Design the gear on the waist motor of a welding robot. It drives the input wheel of the waist reducer and runs in the reducer's grease, in both directions, at up to 3,000 rpm. Motor torque is 3.2 N m rated and 8.9 N m peak.

Measure everything from the motor's mounting flange. The shaft is 14 mm in diameter, starts at a 16 mm shoulder at 8 mm and ends at 32 mm. Its key is 5 mm wide and its top stands 9 mm from the shaft's centre. The shaft end is tapped M5 for a screw and a 15 mm washer.

The wheel has 80 teeth of module 1.5, 20° pressure angle, lying between 21 and 31 mm. Its axis is 78 mm from the motor's. The gear enters through a 44 mm bore with the motor. We build 1,000 robots a year, with one each.

The centre distance fixes the tooth count: 2 × 78 / 1.5 − 80 = 24. The tip diameter is 39 mm, which passes the 44 mm bore with 2.5 mm all round.

At peak torque the teeth carry 8.9 / 0.018 = 494 N. Over the wheel's 10 mm width that bends them with about 494 / (10 × 1.5 × 0.34) = 97 MPa. Strength is easy; wear matters more, because each pinion tooth works 3.3 times as often as a wheel tooth. Hence case-hardened 16MnCr5.

The teeth run from 20 to 32.3 mm and overlap the wheel at both sides. A plain 26 mm hub reaches back to the shaft's shoulder. The far end stands 0.3 mm beyond the shaft, so the end screw clamps the gear and not the shaft.

The blank is turned, the keyway broached right through and the teeth hobbed. The 14 mm bore is ground after hardening. The keyway clears the key's top by 0.3 mm.

CAD program (build123d, mm):

```python
"""Waist pinion."""

import math
from collections import namedtuple
from build123d import *

O = (0, 0)


def oblong(u0, u1, v0, v1, r=0):
    return [(u0, v0, r), (u1, v0, r), (u1, v1, r), (u0, v1, r)]


Servo = namedtuple("Servo", "watts rpm torque square flange pcd screw pilot spigot shaft reach key body stator brake encoder cap grams")
MEDIUM_SERVO = Servo(500, (1500, 3000), (3.2, 8.9), 100, 10, 115, 6, 80, 4, 14, 32, 5, 96, 78, 106, 130, 70, 4300)
S_MODULE = 1.5
S_PINION = 24
PINION_OUTSIDE, PINION_INSIDE = [(25, 8), (26, 8.5), (26, 20), (S_MODULE * (S_PINION + 2), 20), (S_MODULE * (S_PINION + 2), 32.3)], [(15, 8), (14, 8.5), (14, 32.3)]  # from the motor's flange
PINION_KEYWAY = 9.3
T_MODULE = 1
BACKLASH = {S_MODULE: 0.05, T_MODULE: 0.03}  # by module, off the thickness of each gear's teeth; this gear uses the first


def way(side):
    return Vector(*(float(side[0] + "1") * (axis == side[1]) for axis in "XYZ"))


def point(side, centre, level):
    place = list(centre[:2])
    place.insert("XYZ".index(side[-1]), level)
    return Vector(*place)


def bends(corners):
    """For each corner (u, v, radius): where its arc starts, its middle, where it ends, and its radius, negative in a right turn."""
    points, arcs = [complex(*c[:2]) for c in corners], []
    for k, p in enumerate(points):
        a, b = p - points[k - 1], points[(k + 1) % len(points)] - p
        a, b, r = a / abs(a), b / abs(b), sum(corners[k][2:])
        angle = math.atan2((b / a).imag, (b / a).real)
        reach = r * abs(math.tan(angle / 2))
        middle = p + (b - a) / abs(b - a) * r * (1 / math.cos(angle / 2) - 1) if r else p
        arcs.append((*((q.real, q.imag) for q in (p - a * reach, middle, p + b * reach)), math.copysign(r, angle)))
    return arcs


def contour(corners, place):
    arcs, edges = bends(corners), []
    for (start, middle, end, r), following in zip(arcs, arcs[1:] + arcs[:1]):
        if r:
            edges.append(Edge.make_three_point_arc(place(start), place(middle), place(end)))
        if math.dist(end, following[0]) > 1e-6:
            edges.append(Edge.make_line(place(end), place(following[0])))
    return Wire(edges)


def pad(axis, corners, start, end, draft=0, edge=0, foot=0, mode=Mode.ADD):
    """Extrudes an outline from one level to another; edge rounds the far rim, foot the near one."""
    run = point(axis, O, end - start)
    faces = (Face(contour(corners[::hand], lambda p: point(axis, p, start))) for hand in (1, -1))
    face = next(face for face in faces if face.normal_at().dot(run) > 0)
    place = Plane(point(axis, O, start), z_dir=run).location
    solid = place * Solid.extrude_taper(place.inverse() * face, (0, 0, run.length), draft) if draft else Solid.extrude(face, run)
    for radius, k in ((edge, -1), (foot, 0)):
        if radius:
            solid = solid.fillet(radius, solid.faces().sort_by(Axis((0, 0, 0), run))[k].edges())
    add(solid, mode=mode)


def turn(axis, centre, outside, inside=None, mode=Mode.ADD):
    """Revolves a profile of (diameter, level, corner radius) about an axis through that centre."""
    inside = inside or [(0, outside[0][1]), (0, outside[-1][1])]
    wire = contour([(d / 2, *rest) for d, *rest in outside + inside[::-1]], lambda p: point(axis, (centre[0], centre[1] - p[0]), p[1]))
    revolve(Face(wire), Axis(point(axis, centre, 0), way("+" + axis)), mode=mode)


def teeth(module, count, start, end, mode=Mode.ADD):
    """A spur gear with 20 degree involute teeth, one of them on +x."""
    pitch, pressure = module * count / 2, math.radians(20)
    base, root, tip = pitch * math.cos(pressure), pitch - 1.25 * module, pitch + module

    def flank(r, tooth, hand):
        roll = math.acos(min(base / r, 1))
        angle = 2 * math.pi * tooth / count + hand * ((math.pi * module / 2 - BACKLASH[module]) / 2 / pitch + math.tan(pressure) - pressure - math.tan(roll) + roll)
        return Vector(r * math.cos(angle), r * math.sin(angle), start)

    edges, low = [], max(base, root)
    for k in range(count):
        for hand in (-1, 1):
            edges.append(Edge.make_three_point_arc(*(flank(r, k, hand) for r in (low, pitch, tip))))
            edges += [Edge.make_line(flank(root, k, hand), flank(low, k, hand))] if low > root else []
        edges += [Edge.make_line(flank(tip, k, -1), flank(tip, k, 1)), Edge.make_line(flank(root, k, 1), flank(root, k + 1, -1))]
    extrude(Face(Wire(edges)), end - start, dir=(0, 0, 1), mode=mode)


with BuildPart() as piece:
    turn("Z", O, PINION_OUTSIDE[:3])
    teeth(S_MODULE, S_PINION, PINION_OUTSIDE[3][1], PINION_OUTSIDE[4][1])
    turn("Z", O, PINION_INSIDE, mode=Mode.SUBTRACT)
    pad("Z", oblong(0, PINION_KEYWAY, -MEDIUM_SERVO.key / 2, MEDIUM_SERVO.key / 2), 0, 40, mode=Mode.SUBTRACT)

result = piece.part
```
